This sheet closes a robot's weatherproof box beneath a sloping lid (150 a year). Positions are from its centre. The box rim, 630 × 316 with 60 mm cut corners, has M5 threads at (±141, ±145), (±235, ±145), (±302, ±60) and (±47, ±145). A service cover, 220 × 312, shares the last four and has M5 screws at (±102, 0/±124); beneath it lie a battery, 172 × 224, and fuses out to y −132. M5 posts stand at x ±135/±183/±231, y ±92; bulkheads at x ±115. M12 sockets: (−134, −24/−48), (−185, 0), (134, −112/0/24/48/72), (158, 12/36/60). 60 mm fans: (185, −48), (−185, 48). The lid slopes at 44°, its inside 320.6 and 174.6 out at deck level. About 6 lower it takes M4 screws at y 0/±65 on the ends, M6 knobs at x ±72 and M5 handle screws at x ±136/±236 on the sides; each handle lifts 300 N.

Everything on top fastens to this one sheet, so I laser-cut its openings in one go from 4 mm aluminium 5052, which also folds and welds well. Only the holes in the flaps are drilled after folding: they start 3 to 6 mm from the bends, which would pull them oval.

Four flaps fold down at 44° and lie against the inside of the lid: 196 × 15 mm at the ends and 496 × 18 mm along the sides. They take the lid's screws, the knobs and the handles without brackets. The corners between them stay open, so water runs off outside the box walls.

The service opening is 184 × 268 mm. It leaves 6 mm at each end of the battery and reaches past the fuses, and the cover still overlaps it by 18 mm or more for a gasket.

The end screws go into M4 threads, nearly six pitches in 4 mm. Knobs, handles and the cover's end screws get clinch nuts, which outlast threads in soft sheet. The fan openings are 56 mm.

CAD program (CadQuery, mm):

```python
"""Deck. It shuts the box, and has a flap for the cowl screws at each end and one for knobs and handles at each side.
Water runs off its four open corners, outside the walls.
x and y start at its centre, z at the ground: its underside lies at z = 380."""

import math
import cadquery as cq

BOTH = (-1, 1)
CLEAR = {2: 2.4, 3: 3.4, 4: 4.5, 5: 5.5, 6: 6.6, 8: 9}


def cos(angle):
    return math.cos(math.radians(angle))


def sin(angle):
    return math.sin(math.radians(angle))


def tan(angle):
    return math.tan(math.radians(angle))


BOX_X, BOX_Y, BOX_CUT = 315, 158, 60  # half length, half width, cut corners
BOX_TOP = 378
GASKET_T = 2
CLINCH = {5: (6.4, 8.7, 2), 6: (8.7, 11, 4)}  # self-clinching nuts: hole, body, height
SKIRT_X, SKIRT_Y, SKIRT_Z = 338, 192, 370
LID_T = 2
SLOPE = 44
DECK_T = 4
DECK_Z = BOX_TOP + GASKET_T
DECK_TOP = DECK_Z + DECK_T
SERVICE_WAY = (92, 134)
RIM_SCREW_Y = 145
SERVICE_END_SCREWS = [(x * 102, y * 124) for x in BOTH for y in (-1, 0, 1)]  # into clinch nuts
SERVICE_SIDE_SCREWS = [(x * 47, y * RIM_SCREW_Y) for x in BOTH for y in BOTH]  # through the deck, into the rim
CABLE_WAY = (185, 0)
VENTS, VENT_FAN = [(way * 185, way * -48) for way in BOTH], (60, 25, 50, 4)  # fan: size, depth, hole centres, screw
VENT_D = 56
VENT_HOLES = [(x * VENT_FAN[2] / 2, y * VENT_FAN[2] / 2) for x in BOTH for y in BOTH]
DECK_SOCKETS = [{"sonars": (134, 24), "pedestal": (134, 48)},
                {"lamp": (134, 0), "radio": (134, 24), "lidar": (134, 48), "sonars": (134, 72), "weather": (158, 12), "radio data": (158, 36), "lidar data": (158, 60)}]
SOCKET_D = 12
LEAD_SOCKETS = [(way * x, way * y) for way, sockets in zip(BOTH, DECK_SOCKETS) for x, y in sockets.values()]
HEAD_LEAD_SOCKET, AERIAL_SOCKET = (-CABLE_WAY[0], CABLE_WAY[1]), (134, -112)
DECK_POSTS = [(way * x, y * 92) for way in BOTH for x in (135, 183, 231) for y in BOTH]
DECK_SCREWS = [(way * x, y * side) for way in BOTH for x, y in ((141, RIM_SCREW_Y), (235, RIM_SCREW_Y), (302, 60)) for side in BOTH]


def up_slope(across, z):
    """A point on the outside of a lid facet: x runs along the skirt, y up the slope."""
    return across, (z - SKIRT_Z) / sin(SLOPE)


COWL_SCREWS = [up_slope(k * 65, 378) for k in (-1, 0, 1)]
HANDLE_X = 186
HANDLE_SPAN = 100
HANDLE_SCREWS = [up_slope(way * HANDLE_X + x * HANDLE_SPAN / 2, 379) for way in BOTH for x in BOTH]
KNOBS = [up_slope(x * 72, 378) for x in BOTH]


def setback(angle, t):
    """From the outer corner of a bend back to where its radius starts."""
    return 2 * t * tan(abs(angle) / 2)


def under_lid(skirt, z):
    """How far out the lid's inside lies at the height z."""
    return skirt - LID_T / sin(SLOPE) - (z - SKIRT_Z) / tan(SLOPE)


def fold(plane, edge, half_width, length):
    """A flap that bends down from the deck's edge, with inside radius t."""
    def at(radius, angle, along=0):
        return (edge + radius * sin(angle) + along * cos(angle),
                DECK_Z - t + radius * cos(angle) - along * sin(angle))

    return (
        cq.Workplane(plane)
        .moveTo(*at(t, 0))
        .lineTo(*at(2 * t, 0))
        .threePointArc(at(2 * t, SLOPE / 2), at(2 * t, SLOPE))
        .lineTo(*at(2 * t, SLOPE, length))
        .lineTo(*at(t, SLOPE, length))
        .lineTo(*at(t, SLOPE))
        .threePointArc(at(t, SLOPE / 2), at(t, 0))
        .close()
        .extrude(half_width, both=True)
    )


def flap_holes(facet, points, d):
    """Cutters through a flap, which lies against the inside of the lid facet."""
    return cq.Workplane(facet).workplane(offset=-LID_T).pushPoints(points).circle(d / 2).extrude(-t)


t, half, flap = DECK_T, BOX_Y - BOX_CUT, HANDLE_X + HANDLE_SPAN / 2 + 12
end, side = (under_lid(skirt, DECK_TOP) - setback(SLOPE, t) for skirt in (SKIRT_X, SKIRT_Y))
quarter = [(end, half), (BOX_X - BOX_CUT, BOX_Y), (flap, BOX_Y), (flap, side)]
north = quarter + [(-x, y) for x, y in quarter[::-1]]
outline = north + [(x, -y) for x, y in north[::-1]]

service_way = (
    cq.Workplane("XY", origin=(0, 0, DECK_Z))
    .box(2 * SERVICE_WAY[0], 2 * SERVICE_WAY[1], t, centered=(True, True, False))
    .edges("|Z")
    .fillet(6)
)
deck = cq.Workplane("XY", origin=(0, 0, DECK_Z)).polyline(outline).close().extrude(t).cut(service_way)

fan_screws = [(x + dx, y + dy) for x, y in VENTS for dx, dy in VENT_HOLES]
for points, d in (
    (DECK_SCREWS + DECK_POSTS + SERVICE_SIDE_SCREWS + fan_screws, CLEAR[5]),
    (SERVICE_END_SCREWS, CLINCH[5][0]),
    ([*LEAD_SOCKETS, HEAD_LEAD_SOCKET, AERIAL_SOCKET], SOCKET_D),
    (VENTS, VENT_D),
):
    deck = deck.cut(cq.Workplane("XY", origin=(0, 0, DECK_Z)).pushPoints(points).circle(d / 2).extrude(t))

end_facet = cq.Plane(origin=(SKIRT_X, 0, SKIRT_Z), xDir=(0, 1, 0), normal=(sin(SLOPE), 0, cos(SLOPE)))
side_facet = cq.Plane(origin=(0, SKIRT_Y, SKIRT_Z), xDir=(-1, 0, 0), normal=(0, sin(SLOPE), cos(SLOPE)))
end_flap = fold("XZ", end, half, 15).cut(flap_holes(end_facet, COWL_SCREWS, 4))
side_flap = (
    fold("YZ", side, flap, 18)
    .cut(flap_holes(side_facet, KNOBS, CLINCH[6][0]))
    .cut(flap_holes(side_facet, HANDLE_SCREWS, CLINCH[5][0]))
)

result = (
    deck
    .union(end_flap)
    .union(end_flap.mirror("YZ"))
    .union(side_flap)
    .union(side_flap.mirror("XZ"))
)
```
